A round motor, 24.4 mm across and 12.8 long, lies on its side on a toy car's flat plastic deck and has to be held there by a child with a screwdriver. Take the point on the deck under the motor's middle as datum. Four pilot holes for 2.3 mm screws lie 20 mm to either side of the motor's axis and 2.5 mm either way along it. The motor must not rattle, turn or slide along its shaft by more than about 0.3 mm, since a gear is in mesh 12 mm from the middle. A crash throws it sideways to its axis with about 7 N. Output is 50,000 a year.

One band of 0.4 mm steel DC01, stamped and nickel-plated, goes over the motor and does all three jobs. The arch follows the can for 148 degrees, so a crash is taken by shape as well as by friction.

To stop rattle, the arch is formed 0.1 mm too low. Screwing the feet down then springs the crown against the can, with about 2 N by estimate. The feet draw in as this happens, by up to 0.1 × tan 74° = 0.35 mm if the deck stays flat, so their holes are slots of 3.2 × 2.5 mm. These are centred 20 mm from the motor's axis, over the pilot holes, which leaves the 2.3 mm screws 0.45 mm for that. Centred at 19.7 mm, they would leave only 0.15 mm, and the screws would stop the feet short.

Along the shaft, two tabs turn down at the crown, one over each end of the can. Their inner faces are 13.2 mm apart, which leaves 0.2 mm on each side of the 12.8 mm motor. Their bends begin 6.2 mm from the middle, though, so the can's square rear rim, at 6.4 mm, rides 0.05 mm up one of them. That can push the motor up to 0.2 mm toward the gear, which is still within the 0.3 mm allowed. They end 7 mm from the middle, well short of the gear.

The part in build123d (millimetres):

```python
"""Motor strap."""

from math import cos, radians, sin, tan
from build123d import *

GRID = 5
CORNER_R = 0.5
SCREW_CLEAR = 2.5
MOTOR_D = 24.4
STRAP_T, STRAP_W, STRAP_R = 0.4, 12.4, 0.8
STRAP_LEG = 74  # degrees from the plate
STRAP_HALF = 22.5
STRAP_SLOT_X, STRAP_SLOT_L = 20, 3.2  # over the pilot holes; the feet draw in by up to 0.35
STRAP_NIP = 0.1  # the arch fits the can and is formed this much too low, so that its crown presses with about 2 N
ARCH_R, ARCH_Z = MOTOR_D / 2, MOTOR_D / 2 - STRAP_NIP
TAB_ARC, TAB_DROP, TAB_R = 24, 1.5, 0.4
SIDES = (-1, 1)


def polar(r, angle):
    return r * cos(radians(angle)), r * sin(radians(angle))


def strap_sketch(out):
    """All that lies under the strap's section, out from its inner face. The plate is at height 0."""
    r, centre, foot_r = ARCH_R + out, ARCH_Z, STRAP_R + STRAP_T - out
    x, z = polar(r, 90 - STRAP_LEG)
    root = x + (centre + z - out) / tan(radians(STRAP_LEG))
    run = foot_r * tan(radians(STRAP_LEG / 2))
    dx, dz = polar(run, STRAP_LEG)
    with BuildSketch(Plane.XZ) as section:
        with BuildLine():
            ThreePointArc((-x, centre + z), (0, centre + r), (x, centre + z))
            for s in SIDES:
                Line((s * x, centre + z), (s * (root - dx), out + dz))
                RadiusArc((s * (root - dx), out + dz), (s * (root + run), out), -s * foot_r)
                Polyline((s * (root + run), out), (s * 2 * STRAP_HALF, out), (s * 2 * STRAP_HALF, -GRID), (0, -GRID))
        make_face()
    return section.sketch


r = ARCH_R
axis = Axis((0, 0, ARCH_Z), (0, 1, 0))
with BuildPart() as strap:
    extrude(strap_sketch(STRAP_T), amount=STRAP_W / 2, both=True)
    extrude(strap_sketch(0), amount=STRAP_W / 2, both=True, mode=Mode.SUBTRACT)
    with BuildSketch():
        RectangleRounded(2 * STRAP_HALF, STRAP_W, CORNER_R)
        with GridLocations(2 * STRAP_SLOT_X, GRID, 2, 2):
            SlotOverall(STRAP_SLOT_L, SCREW_CLEAR, mode=Mode.SUBTRACT)
    extrude(amount=2 * MOTOR_D, mode=Mode.INTERSECT)
    # two tabs at the crown keep the motor from sliding along its shaft
    with BuildSketch(Plane(origin=axis.position, x_dir=(0, 1, 0), z_dir=(cos(radians(TAB_ARC / 2)), 0, sin(radians(TAB_ARC / 2))))):
        for s in SIDES:
            edge, low = STRAP_W / 2, r - TAB_R
            with BuildLine():
                Line((s * edge, r), (s * edge, r + STRAP_T))
                RadiusArc((s * edge, r + STRAP_T), (s * (edge + TAB_R + STRAP_T), low), s * (TAB_R + STRAP_T))
                Polyline((s * (edge + TAB_R + STRAP_T), low), (s * (edge + TAB_R + STRAP_T), r - TAB_DROP), (s * (edge + TAB_R), r - TAB_DROP), (s * (edge + TAB_R), low))
                RadiusArc((s * edge, r), (s * (edge + TAB_R), low), s * TAB_R)
            make_face()
    revolve(axis=axis, revolution_arc=TAB_ARC)

result = strap.part
```
